Design the strip that ties an easel's two front legs together just above its chalkboard and holds down the board's top edge. Children rest their hands on it: 50 N downward.

Measure from the middle of the board's top edge, on the plane of the legs' front faces.

- The legs are 31 mm wide across the strip. At the board's edge they cover 26 to 57 mm either side of the middle, and they converge upward at 14.5° each.
- The board lies on the same plane, 4 mm thick and 600 mm wide. Two pin heads, 2.4 mm across, sit flush in it 11 mm below its edge and 44.5 mm either side; cover them.
- Behind the plane a prop leg turns about an axis 17 mm up and 10 mm back, with a heel of 8 mm radius. The gap between heel and strip must stay under 5 mm.
- Nothing may stand more than 20 mm in front of the plane.

Indoor use, painted, 20,000 a year.

The strip has to sit on two levels, the legs and the board, so I cut a rebate into the back of a pine strip 30 mm high and 10 mm thick. The rebate is 15.2 mm high and 4.2 mm deep, which leaves 0.2 mm for paint and glue over the board's edge and face. The lip is 5.8 mm thick and laps 15 mm over the board, enough to hide the pin heads.

Above the rebate, 14.8 mm of height bears on each leg. Glued there, 50 N gives 50 / (2 x 31 x 14.8) = 0.05 MPa.

The top edge comes 15 mm above the board's edge, 2 mm below the prop's axis. Its back corner is then 10.2 mm from that axis, so the heel passes with 2.2 mm.

The grain runs along the 214 mm length, the way the strip is loaded as it ties the legs. The ends slope at 45° to 160 mm at the top, with a blunt 3 mm toe in place of a feather edge. The rebate runs out at both ends, so a router cuts it in one straight pass.

The model, in OpenSCAD:

```openscad
// Cleat. Origin in the middle of the top edge, on the back.

$fn = 96;

PANEL_T = 4;  // stock sheet, thick enough for the free upper corners
PANEL_DROP = 105;  // top edge, below the apex
CLEAT_L = 214;
CLEAT_TOP_L = 160;
CLEAT_H = 30;
CLEAT_T = 10;
CLEAT_DROP = 90;  // top edge, below the apex
CLEAT_TOE = 3;  // blunt end under each slope
CLEAT_CORNER_R = 2;
CLEAT_EDGE_R = 1;  // eased front edge
REBATE_PLAY = 0.2;  // over the panel's face and edge, for paint and glue
REBATE_H = CLEAT_DROP + CLEAT_H - PANEL_DROP + REBATE_PLAY;
REBATE_DEPTH = PANEL_T + REBATE_PLAY;

// centres of the corner rounds, right half
SLOPE = atan2(CLEAT_H - CLEAT_TOE, (CLEAT_L - CLEAT_TOP_L) / 2);
CORNER_CENTRES = [
    [CLEAT_TOP_L / 2 - CLEAT_CORNER_R * tan(SLOPE / 2), -CLEAT_CORNER_R],
    [CLEAT_L / 2 - CLEAT_CORNER_R,
     CLEAT_TOE - CLEAT_H - CLEAT_CORNER_R * tan((90 - SLOPE) / 2)],
    [CLEAT_L / 2 - CLEAT_CORNER_R, CLEAT_CORNER_R - CLEAT_H]
];

eps = 0.01;

// round post with an eased top edge
module corner_post() {
    rotate_extrude()
        polygon(concat(
            [[0, 0], [CLEAT_CORNER_R, 0]],
            [for (a = [0 : 360 / $fn : 90])
                [CLEAT_CORNER_R - CLEAT_EDGE_R + CLEAT_EDGE_R * cos(a),
                 CLEAT_T - CLEAT_EDGE_R + CLEAT_EDGE_R * sin(a)]],
            [[0, CLEAT_T]]
        ));
}

module cleat() {
    hull()
        for (side = [-1, 1], c = CORNER_CENTRES)
            translate([side * c[0], c[1], 0])
                corner_post();
}

// rebate for the panel
module rebate() {
    translate([-CLEAT_L / 2 - eps, -CLEAT_H - eps, -eps])
        cube([CLEAT_L + 2 * eps, REBATE_H + eps, REBATE_DEPTH + eps]);
}

difference() {
    cleat();
    rebate();
}
```
